On this axle a toy car's undriven wheel turns, at about 410 rpm and without grease. Outward from the inner face of its bearing block, the ABS bore is 5.0 mm across and 7.8 long, flared to 5.8 at its mouths; the side wall has a 5.6 mm hole up to 9.5 mm, split at the axle's height so that block and axle are laid in from above; the wheel's hub, made for a cross axle 4.8 mm across with 1.8 mm arms, reaches from 20.1 to 30.4 mm; and a fixed stop stands 2.1 mm inside the block. The axle is put in from inside, before the block is set in the car, and must stay when the wheel is pulled off with 50 N or pushed on against the stop. A hand on the car can load the wheel with 36 N at 23.1 mm. 40,000 a year.

Dry running in ABS points to acetal, moulded in one piece.

The journal is 4.8 mm, the same as the cross, so the axle slides through the bore from inside and the cross follows without a step. Where the round part ends, at 20.1 mm, it is the hub's shoulder. The cross goes on for 9.8 mm and ends 0.5 inside the hub's face.

A collar 6.4 mm across and 1.7 thick holds it both ways, with 0.2 mm to the block and 0.2 to the stop. Against the flared mouth it bears on a ring 0.3 mm wide, or 5.7 mm², so a 50 N pull gives 9 MPa.

A 2.4 mm core from the collar's end, 20 mm deep, keeps the wall near 1.2 mm, so the journal cools evenly and stays round. It costs little strength: at the block's outer face, 36 N x 15.3 mm / 10.2 mm³ = 54 MPa. Acetal yields at about 65, so this is the part's thin margin, to be tested.

CAD program (build123d, mm):

```python
"""Front axle. z points outward from the collar's inner end, 1.9 mm inside the block's inner face.

Sizes named _Y are measured from the car's middle, FRONT_HUB_BACK from the rim's inner edge at FRONT_RIM_Y.
"""

from build123d import *

CROSS_D = 4.8
CROSS_ARM = 1.8
DRAFT = 0.5
RUN, LEAD = 0.2, 0.3  # play between moulded pieces, lead-in chamfer
COLLAR_D, COLLAR_T, COLLAR_Y, AXLE_CORE_D = 6.4, 1.7, 20.5, 2.4
FRONT_END_Y = 52.3
FRONT_RIM_Y = 35
FRONT_HUB_BACK = 7.5
BLOCK_BORE_D = 5
UP = (Align.CENTER, Align.CENTER, Align.MIN)


def level(z):
    return Plane.XY.offset(z)


def cross(arm, across):
    """Section of the brick system's cross axle, or of its hole."""
    with BuildSketch() as section:
        Rectangle(2 * across, arm)
        Rectangle(arm, 2 * across)
        fillet(section.vertices().sort_by_distance((0, 0, 0))[:4], 0.2)
        Circle(across / 2, mode=Mode.INTERSECT)
    return section.sketch


def cross_end(start, length):
    """An axle's cross end, with its lead-in."""
    r = CROSS_D / 2
    with BuildPart() as end:
        with BuildSketch(level(start)):
            add(cross(CROSS_ARM, CROSS_D))
        extrude(amount=length)
        with BuildSketch(Plane.XZ):
            Polygon((r - LEAD, start + length), (r + RUN, start + length - LEAD - RUN), (r + RUN, start + length), align=None)
        revolve(axis=Axis.Z, mode=Mode.SUBTRACT)
    return end.part


JOURNAL_END = FRONT_RIM_Y + FRONT_HUB_BACK - COLLAR_Y

journal_r = (BLOCK_BORE_D - RUN) / 2
with BuildPart() as axle:
    Cylinder(COLLAR_D / 2, COLLAR_T, align=UP)
    chamfer(axle.edges().filter_by(GeomType.CIRCLE).sort_by(Axis.Z)[0], LEAD)
    Cylinder(journal_r, JOURNAL_END, align=UP)
    add(cross_end(JOURNAL_END, FRONT_END_Y - COLLAR_Y - JOURNAL_END))
    # Cored from the collar
    with BuildSketch():
        Circle(AXLE_CORE_D / 2)
    extrude(amount=JOURNAL_END - 2, taper=DRAFT, mode=Mode.SUBTRACT)

result = axle.part
```
